An animatronic dinosaur's tail is rocked by a gearmotor behind its trunk frame. This part holds the motor. Sixty are needed a year, for outdoor use.

Datum: the motor's upright shaft at its foot face; x forward, y left.

- Frame: two upright steel posts, 30 mm square, with rear faces at x = 50 and centres at y = 9 and −91.
- Motor, 1.7 kg, hanging below: three M6 threads, 10 mm deep, on a 50.8 mm circle, the first toward +x. A 22 mm boss rises 7 mm above the feet.
- The motor must slide in and out horizontally from −x.
- A 28 mm crank hub turns from 9 mm above the foot face.
- The crank's link pulls with up to 480 N, at about 40° to x, 38 mm above the foot face.

The link's pull tips the motor, so the bracket must resist bending where it meets the posts. I use one flat S235 plate, laser-cut and welded by its front edge. That edge is 130 mm long and reaches the outer sides of both posts.

The plate is 8 mm thick, which leaves 1 mm under the turning hub. Taken wholly along x, the pull acts 34 mm above its middle: 480 × 34 = 16 N m. The shaft stands straight behind the left post, so I let that post take it all. Over its 30 mm width the section modulus is 320 mm³, so the stress is about 51 MPa; S235 yields at 235 MPa.

A closed hole would force the motor to be lifted in. Instead a 24 mm slot, open to the rear, lets the 22 mm boss slide home. Three 6.6 mm holes take the screws from above; M6 × 16 leaves 8 mm in the motor's thread. The front corners stay sharp for the weld, and the others are rounded to 8 mm.

The part in CadQuery (millimetres):

```python
"""Tail motor bracket. The gearmotor slides in from behind, its boss in the slot."""

import cadquery as cq

THICK = 8
CLEAR = {3: 3.4, 4: 4.5, 5: 5.5, 6: 6.6, 8: 9, 10: 11, 12: 14}  # ISO 273, medium; M12 has 0.5 mm more
TAIL_PIVOT = (-440, 885)
FRAME_Y = 50
STERN_X = -150
WIPER_PCD = 50.8
WIPER_BOSS = 22
WIPER_OFFSET = 38
TAIL_MOTOR = (225, WIPER_OFFSET + 3)
HALF_30 = 30 / 2

front = STERN_X - HALF_30 - TAIL_PIVOT[0] - TAIL_MOTOR[0]
left, right, slot = FRAME_Y + HALF_30 - TAIL_MOTOR[1], -FRAME_Y - HALF_30 - TAIL_MOTOR[1], WIPER_BOSS / 2 + 1
outline = [(front, right), (front, left), (10, 36), (-26, 36), (-26, slot), (slot, slot), (slot, -slot), (-26, -slot), (-26, -38), (front - 20, right)]

result = (
    cq.Workplane("XY")
    .polyline(outline)
    .close()
    .extrude(THICK)
    .edges("|Z and (not >X)")
    .fillet(8)
    .faces(">Z")
    .workplane(origin=(0, 0, 0))
    .polarArray(WIPER_PCD / 2, 0, 360, 3)
    .hole(CLEAR[6])
)
```
